A cabinet door has a quarter-turn lock, and its cam needs something to catch behind. Take the lock's axis as datum. The cam is 3 mm thick and 20 mm wide and reaches 51 mm from the axis. Open, it points straight down; locked, it points sideways at the cabinet's wall, whose inner face is 54 mm from the axis.

Your piece sits on that wall, just in front of the cam's path. The door has to be drawn in by 1.5 mm against its foam seal as the lock is turned, and the seal then keeps pushing the cam against your piece. One per cabinet, 120 a year.

A small bar on the wall is enough: 12 mm wide, 50 mm long and 3 mm thick. It reaches to 42 mm from the lock's axis, so the cam's tip lies 9 mm behind it.

The cam comes up from below, with the door still standing 1.5 mm proud on its seal. The lower end therefore has a ramp, 15 mm long and 2 mm deep, which catches the cam with 0.5 mm to spare and draws the door in over the last part of the turn. The ramp ends 10 mm below the axis. The locked cam, 20 mm wide, then lies wholly on the flat and has no slope to slide back down.

It is cut by laser from DC01, the same steel as a folded cabinet, so it welds straight to the wall. Only the ramp is ground.

The part in build123d (millimetres):

```python
"""Keeper. Drawn with the face that the cam rides on upward.

The origin is the middle of the opposite face, 48 mm to the side of the lock's axis; in the cabinet +x points to the wall and +y down.
"""

from build123d import *

CAM_T = 3
KEEPER, KEEPER_RAMP = (12, 50), (15, 2)  # the ramp draws the door onto its gasket
HERE = Pos()
ON_FLOOR = (Align.CENTER, Align.CENTER, Align.MIN)


def each(frames, *more):
    """Every place of one pattern within every place of another."""
    frames = frames if isinstance(frames, list) else [frames]
    if not more:
        return frames
    return [frame * place for frame in frames for place in each(*more)]


def block(places, length, width, height, mode=Mode.ADD):
    with Locations(*each(places)):
        Box(length, width, height, align=ON_FLOOR, mode=mode)


end, (length, rise) = KEEPER[1] / 2, KEEPER_RAMP
with BuildPart() as keeper:
    block(HERE, *KEEPER, CAM_T)
    with BuildSketch(Plane.YZ):
        Polygon((end, CAM_T - rise), (end, CAM_T), (end - length, CAM_T), align=None)
    extrude(amount=KEEPER[0], both=True, mode=Mode.SUBTRACT)

result = keeper.part
```
